- What it does: the operator pushes it to turn a small shaft, which draws a spring plunger through a pinion of 8.5 mm pitch radius.
- Shaft: its round head is 25 mm in diameter, with a radial M10 thread 17 mm deep from the head's surface.
- Housing: a flat face lies 9 mm from the lever's axis and parallel to it; the lever sweeps 54 degrees over that face.
- Plunger spring: 113 N at the end of the stroke.
- Hand force: 40 N at most, friction included.
- Wet with coolant and handled all day.
- Quantity: 600 a year.

The spring asks for 113 × 8.5 = 960 N mm at the shaft. The lever's end stands 76 mm from the shaft's axis, so a hand at 70 mm feels 14 N before friction, which leaves room for a sticky plunger.

It is a plain 10 mm rod of C45, turned from bar and chrome plated against coolant. One diameter serves for both grip and thread, so there is no shoulder to turn. It also leaves 4 mm between the rod and the housing's face.

The inner end carries the M10 thread and goes 14.5 mm into the head, 2.5 mm short of the thread's end; thread lock sets it there. At the head's surface, 40 N on the tip bends the thread's core with 2.5 N m, about 50 MPa. Both ends have a 1 mm chamfer, for the hand and for starting the thread.

CAD program (build123d, mm):

```python
"""Index lever."""

from build123d import *

EDGE = 0.5
LEVER_R = 5
LEVER_L = 76
LEVER_IN = 2


def rod(r, z0, z1, edge=EDGE):
    return [(r - edge, z0), (r, z0 + edge), (r, z1 - edge), (r - edge, z1)]


def turned(outside, inside=None, mode=Mode.ADD):
    inside = inside or [(0, outside[0][1]), (0, outside[-1][1])]
    with BuildSketch(Plane.XZ) as section:
        Polygon(*outside, *inside[::-1], align=None)
    revolve(section.sketch, Axis.Z, mode=mode)


LEVER = rod(LEVER_R, -LEVER_IN, LEVER_L, 1)  # its inner end is threaded M10 and set with thread lock

with BuildPart() as lever:
    turned(LEVER)

result = lever.part
```
